The electrical box of a take-out robot hangs on the side of its steel pedestal. A tray of 1.5 mm sheet forms the floor and two side walls; what is missing is the top and the wall against the pedestal. Origin: the middle of that wall's outer face; x sideways, y away from the pedestal, z up.

- Tray: side walls with outer faces at x = ±173, beginning at y = 1.5 and ending at z = 139.5; floor underside at z = -141. It is welded to this part.
- A flat lid of 1.5 mm sheet closes the box at y = 320. Its upper edge is at z = 141, and it has no seal.
- Pedestal: M6 threads at x = ±135, z = 40 and 112. Their screws also hold the chassis inside.
- Two M20 cable glands enter from above, at (80, 198) and (125, 175) in x and y.
- Box and contents: about 13 kg, centred within 150 mm of the pedestal.
- Drips and oil from above must stay out. 120 a year.

Top and rear wall are one bent sheet, so the edge against the pedestal, where drips would collect, is a bend and not a seam. It is laser-cut from 1.5 mm DC01, the tray's own thickness, which makes the welds even, and takes two bends.

The sheet is 343 mm wide. Its edges therefore meet the 1.5 mm side walls corner to corner, and the weld fills the open corner without standing far proud. If the top ended at y = 320, the lid would only butt against it, flush with the top, and drips and oil could run in along the whole front seam. So the top runs on to y = 325.5 and turns down there to z = 129, in the second bend. This lip hangs 2.5 mm clear of the lid's face, and drips fall from it in front of the lid. At z = 141 the lid's upper edge would strike the top, so the lid's designer is asked to bring it down by 3 mm, to z = 138. The lid then slips up behind the lip, which covers its uppermost 9 mm, and keeps 1.5 mm of room under the top. For welding, the sheet is lowered onto the tray from above.

The weight tips the box with 13 x 9.81 x 0.15 = 19 N m. Over the screws' 72 mm spacing that is about 130 N for each upper screw, which is little for the sheet because the chassis is clamped by the same screws. Their holes are 7 mm, to allow for welding error. The gland holes are 20.5 mm. Cut edges are brushed before powder coating.

The model, in CadQuery:

```python
"""Box roof."""

import cadquery as cq

EDGE_BREAK = 0.3  # brushed onto the cut edges of what is too large to tumble
BOX = (346, 320, 282)
BOX_T = 1.5
BOX_BOLTS = ((-135, 135), (40, 112))
ROOF_GLANDS = ((80, 198), (125, 175))
ROOF_LIP = (5.5, 12)  # how far it stands out beyond the box, and hangs down in front of the lid


def grid(firsts, seconds):
    return [(a, b) for a in firsts for b in seconds]


length, depth, height = BOX
front, low = depth + ROOF_LIP[0], height / 2 - ROOF_LIP[1]
width = length - 2 * BOX_T
top, under = height / 2, height / 2 - BOX_T

# The sheet, bent at a radius of one thickness
roof = (
    cq.Workplane("YZ", origin=(-width / 2, 0, 0))
    .polyline([
        (front, low), (front, top), (0, top), (0, -top),
        (BOX_T, -top), (BOX_T, under), (front - BOX_T, under), (front - BOX_T, low),
    ])
    .close()
    .extrude(width)
)
roof = roof.edges("|X and >Z").fillet(2 * BOX_T)
roof = roof.edges("|X").filter(lambda e: abs(e.Center().z - under) < 0.01).fillet(BOX_T)

# The outline of the sheet, on both faces of its wall
roof = roof.edges().filter(
    lambda e: e.Length() > BOX_T + 0.01
    and (abs(e.Center().x) > width / 2 - 0.01 or e.Center().z < low + 0.01)
).chamfer(EDGE_BREAK)

bolts = cq.Workplane("XZ").pushPoints(grid(*BOX_BOLTS)).circle(7 / 2).extrude(-BOX_T)
glands = (
    cq.Workplane("XY", origin=(0, 0, top))
    .pushPoints(ROOF_GLANDS)
    .circle(20.5 / 2)
    .extrude(-BOX_T)
)

result = roof.cut(bolts).cut(glands)
```
